Each end of an open toothed drive belt lies teeth down in a grooved anchor. A cover piece must keep the teeth from climbing out. The belt is 30 mm wide with 8 mm pitch, and pulls up to 1,100 N.

Datum: the anchor's top face, measured from one end and from the centreline. The anchor is 64 mm long and 56 mm wide, but this face is only as wide as the belt, 30 mm; on either side of it the anchor is 3.5 mm lower.

- The anchor has four M6 threads, 12 and 52 mm from the end and 21 mm either side of the centreline.
- The belt's back stands 2.6 mm above the datum and should be squeezed by 0.2 mm.
- A striker 22 mm wide passes along the centreline, 13 mm above the datum. Nothing may touch it.
- All eight teeth in the anchor should be held evenly.
- Dry, some oil mist. Quantity: 400 a year.

Even pressure on eight teeth means a stiff plate over the whole anchor, so the outline is the anchor's own 64 x 56 mm, with 2 mm corner radii. I choose 8 mm S235.

Suppose the teeth push up as hard as the belt pulls. Then 1,100 N at mid-span between screws 42 mm apart bends the plate by 1,100 x 42³/(48 x 206,000 x 2,731) = 0.003 mm. That is small beside the 0.2 mm squeeze.

No metal stops the plate at that squeeze: at the screws there are 3.5 + 2.4 = 5.9 mm of air under it. Fully tightened, at about 9 kN each, the screws would load it to 18,000 x (21 - 7.5)/683 = 356 N/mm², past the 235 N/mm² at which S235 yields. So they are turned down evenly until the plate just touches the belt, then a fifth of a turn more, which at 1 mm pitch is 0.2 mm. Thread locker holds them there.

Squeezed, the belt's back is 2.4 mm above the anchor, so the plate's top is at 10.4 mm and clears the striker by 2.6 mm. The four 6.6 mm holes put the screw heads 16 mm or more from the centreline, outside the striker's 11 mm half-width.

The plate is laser-cut, drilled in a jig, tumbled and blackened. Blackening adds almost no thickness.

The part in OpenSCAD (millimetres):

```openscad
// Large clamp plate. z = 0 is its underside, 2.4 mm above the anchor's top face.

$fn = 96;

anchor = [64, 56];
corner_r = 2;
clamp_t = 8;
clamp_screw_d = 6.6;  // M6 clearance
clamp_x = [12, 52];
clamp_y = 21;

eps = 0.01;

module outline() {
    translate([0, -anchor.y / 2])
        offset(r = corner_r) offset(delta = -corner_r)
            square(anchor);
}

// Clearance holes through the plate
module screw_holes() {
    for (x = clamp_x, y = [-clamp_y, clamp_y])
        translate([x, y, -eps])
            cylinder(d = clamp_screw_d, h = clamp_t + 2 * eps);
}

difference() {
    linear_extrude(clamp_t) outline();
    screw_holes();
}
```
